A robot vacuum of 3.3 kg runs into furniture at 0.3 m/s. This half ring takes the touch and moves back 4 mm to signal it. Datum: floor under the robot's centre, x rearward, z up, mm.
- It rides on a chassis flange, top z25, radius 158.5 about x3.
- A closing strip comes from below with 2.2 mm screws at (−158,±40),(−125,±105),(−62,±151.5),(−15,±163), seats z23.5.
- A polycarbonate infrared window, 1.6 thick, lies flush in its face from z37.5 to 61.5 and back to x−4.4 on both sides.
- Six sensors look out through the window at z49, at 99°, 123°, 152°, 180°, 208° and 237° from the rear; each needs 22×15 clear.
- The body behind has a radius of 159.6 at z15 and leans in by 2°.
- Sills of 20 pass below; the robot stays under 380 across and 90 high.
- 100,000 a year, indoors.

The impact is small, ½ × 3.3 × 0.3² = 0.15 J, so a 2.2 mm ABS wall is enough, and ABS can be welded to the polycarbonate window.

The ring starts at z 20.5, above the sill, with a radius of 170.1 mm, and leans in by 2 degrees for the mould. Behind the window the wall steps inward by 1.2 mm. That leaves 1.8 mm of backing under the 1.6 mm seat, pierced only by the sensors' openings. These taper inward from 23 × 16 outside the ring, and in the backing come down to 22.4 mm wide and 15.2 mm high, which clears the sensors. Drawn 22 × 15, they would come down to 21.4 mm wide and 14.2 mm high, up to 0.8 mm short of what the sensors need.

A rib low on the outside stands nearly 2 mm proud and takes the rubbing in place of the window. The top edge turns in to a radius of 163 mm, 5.5 mm from the body, so 4 mm of travel never closes the gap.

Four lugs ride 0.1 mm above the flange. Slides draw the window seat and the rib, and a further one the room under the top lip.

The model, in build123d:

```python
"""Bumper."""

import math
from build123d import *

DRAFT, FINE, WALL, THIN = 1, 0.6, 2, 1.6
SCREW, SMALL = 2.6, 2.2  # thread-forming screws
BOSS = {SCREW: 5.2, SMALL: 4.5}
PILOT = {SCREW: 2.05, SMALL: 1.75}
BODY_DRAFT = 2
FRAME_WALL = 2.2
FLANGE_R = 158.5
FLANGE_X = 3
FLANGE_Z = 23
RIM_Z = FLANGE_Z + WALL
BUMPER_R = 170.1
BUMPER_Z = (20.5, 77)
BUMPER_TAIL = 6
WINDOW_Z, WINDOW_END, RIB_Z, RIB_R, RIB_END = (37.5, 61.5), -4.4, (22.5, 28), 171.8, 94.5
BUMPER_BOSSES = [(x, s * y) for x, y in ((-158, 40), (-125, 105), (-62, 151.5), (-15, 163)) for s in (1, -1)]
BUMPER_SEAT_Z = 23.5
LUG_SLOPE = ((0, 13.2), (175, 31.6))  # tops of the bumper's bosses and lugs, in r and z
EYE_ANGLES = (180, 152, 208, 123, 237, 99)
EYE_Z = 42
X_WAY, Y_WAY = Plane.YZ, Plane.XZ  # sketch planes of features along +x (y, z) and along -y (x, z)


def polar(r, angle, about=(0, 0)):
    return about[0] + r * math.cos(math.radians(angle)), about[1] + r * math.sin(math.radians(angle))


def bearing(a, b):
    return math.degrees(math.atan2(b[1] - a[1], b[0] - a[0]))


def lean(height, draft):
    return height * math.tan(math.radians(draft))


def closed(edges):
    face = Face(Wire(edges))
    return face if face.normal_at().Z > 0 else -face


def disc(d, at=(0, 0)):
    return closed([Edge.make_circle(d / 2, Plane((*at, 0)))])


def polygon(*corners):
    """Corners (x, y) or (x, y, radius)."""
    runs = []
    for k, corner in enumerate(corners):
        at, r = Vector(corner[:2]), sum(corner[2:])
        back, on = ((Vector(corners[j % len(corners)][:2]) - at).normalized() for j in (k - 1, k + 1))
        half = math.radians(back.get_angle(on)) / 2
        runs.append([at + back * r / math.tan(half), at + (back + on).normalized() * (r / math.sin(half) - r), at + on * r / math.tan(half)] if r else [at])
    arcs = [Edge.make_three_point_arc(*run) for run in runs if len(run) > 1]
    return closed(arcs + [Edge.make_line(a[-1], b[0]) for a, b in zip(runs, runs[1:] + runs[:1]) if (a[-1] - b[0]).length > 1e-6])


def rect(x0, x1, y0, y1, r=0):
    return polygon((x0, y0, r), (x1, y0, r), (x1, y1, r), (x0, y1, r))


def square(wide, high, r=0, at=(0, 0)):
    return rect(at[0] - wide / 2, at[0] + wide / 2, at[1] - high / 2, at[1] + high / 2, r)


def wrap(*circles):
    """A band drawn anticlockwise round circles (x, y, r); it passes a negative radius on the other side."""
    pairs = list(zip(circles, circles[1:] + circles[:1]))
    ways = [bearing(a, b) - math.degrees(math.acos((a[2] - b[2]) / math.dist(a[:2], b[:2]))) for a, b in pairs]
    edges = []
    for k, (a, b) in enumerate(pairs):
        turn = (ways[k] - ways[k - 1]) % 360 - 360 * (a[2] < 0)
        if a[2]:
            edges.append(Edge.make_three_point_arc(*(polar(a[2], ways[k - 1] + turn * t, a) for t in (0, 0.5, 1))))
        edges.append(Edge.make_line(polar(a[2], ways[k], a), polar(b[2], ways[k], b)))
    return closed(edges)


def slot(a, b, wide):
    return wrap((*a, wide / 2), (*b, wide / 2))


def block(outline, z0, z1, draft=DRAFT, plane=Plane.XY):
    """The outline at z0, extruded to z1 and narrowing by the draft (widening, if that is negative)."""
    solid = Solid.extrude(Pos(Z=z0) * outline.face(), (0, 0, z1 - z0))
    if draft:
        sides = [face for face in solid.faces() if abs(face.normal_at().Z) < 0.5]
        solid = solid.draft(sides, Plane((0, 0, z0), z_dir=(0, 0, z1 - z0)), draft)
    return plane.location * solid


def blocks(outlines, *sizes):
    return [block(face, *sizes) for outline in (outlines if isinstance(outlines, list) else [outlines]) for face in outline.faces()]


def cut(solids):
    add(solids, mode=Mode.SUBTRACT)


def discs(d, points):
    return [disc(d, at) for at in points]


def pilots(points, screw, mouth, floor, plane=Plane.XY):
    return blocks(discs(PILOT[screw], points), mouth, floor, FINE, plane)


def turned(*profile, at=(0, 0), start=0, angle=360):
    """The section through corners (r, z) or (r, z, radius), revolved about an upright axis."""
    return Pos(*at) * Rot(Z=start) * Solid.revolve(Plane.XZ * polygon(*profile), angle, Axis.Z)


def across(outline, y0, y1, draft=0):
    """An outline in x and z, extruded from y0 to y1."""
    return block(outline, -y0, -y1, draft, Y_WAY)


def facing(angle, at=(0, 0)):
    """The upright plane that looks out along an angle: x runs anticlockwise, y is the height."""
    return Plane((*at, 0), x_dir=polar(1, angle + 90), z_dir=polar(1, angle))


def bumper_r(z):
    return BUMPER_R - lean(z - BUMPER_Z[0], BODY_DRAFT)


def window_pane(play):
    """The bumper's window, larger by play; its edges are bevelled to leave the mould."""
    (z0, z1), deep = WINDOW_Z, THIN
    z0, z1 = z0 - play, z1 + play
    ring = turned((bumper_r(z0) - deep, z0 + 0.25), (bumper_r(z0) + play * 4, z0 - play), (bumper_r(z1) + play * 4, z1 + play), (bumper_r(z1) - deep, z1 - 0.25), start=80, angle=200)
    return ring & across(rect(-200, WINDOW_END + play, z0 - 0.3, z1 + 0.3, 12), -200, 200)


def lug_tops():
    """All that lies inside the bumper above its lugs, whose tops slope to free the inner slides."""
    return turned(*LUG_SLOPE, (175, 90), (0, 90))


def half_ring(*profile, tail=BUMPER_TAIL):
    """A section swept round the front, and on along two straight tails that flare a little."""
    end = Solid.extrude(X_WAY * polygon(*profile), (tail, lean(tail, DRAFT), 0))
    return [turned(*profile, start=90, angle=180), end, end.mirror(Plane.XZ)]


def eye_openings():
    """They taper inward, and still leave each sensor 22 x 15 in the backing."""
    return [block(square(23, 16, 3, (0, EYE_Z + 7)), 14, -14, DRAFT, facing(90 * round(a / 90), polar(167.5, a))) for a in EYE_ANGLES]


(z0, z1), (w0, w1) = BUMPER_Z, WINDOW_Z
inner = lambda z: bumper_r(z) - FRAME_WALL
with BuildPart() as part:
    add(half_ring((inner(z0), z0), (BUMPER_R, z0), (bumper_r(z1 - 2.4), z1 - 2.4), (166, z1), (163, z1), (163, z1 - 1.6), (inner(z1 - 3), z1 - 3), (inner(w1 + 4), w1 + 4), (inner(w1) - 1.2, w1 + 2),
                  (inner(w0) - 1.2, w0 - 0.8), (inner(w0 - 2), w0 - 2)))
    # Rubbing rib
    add(turned((169, RIB_Z[0] - 0.6), (RIB_R, RIB_Z[0] + 0.3), (RIB_R, RIB_Z[1] - 0.4), (169, RIB_Z[1] + 0.6), start=RIB_END, angle=360 - 2 * RIB_END))
    # Bosses for the strip, and lugs that ride on the chassis' flange
    ways = [bearing((0, 0), at) for at in BUMPER_BOSSES]
    ties = [disc(BOSS[SMALL], at) + slot(at, polar(168.2, a), 1.6) for at, a in zip(BUMPER_BOSSES, ways)]
    lugs = [slot(at, polar(FLANGE_R - 2.2, bearing((FLANGE_X, 0), at), (FLANGE_X, 0)), 2.4) for at in BUMPER_BOSSES[0:2] + BUMPER_BOSSES[4:6]]
    add([s - lug_tops() for s in blocks(ties, BUMPER_SEAT_Z, 33, -FINE) + blocks(lugs, RIM_Z + 0.1, 33, -FINE)])
    cut(pilots(BUMPER_BOSSES, SMALL, BUMPER_SEAT_Z, BUMPER_SEAT_Z + 5.6))
    # Seat of the window, and openings before the obstacle sensors
    cut(window_pane(0.1))
    cut(eye_openings())

result = part.part
```
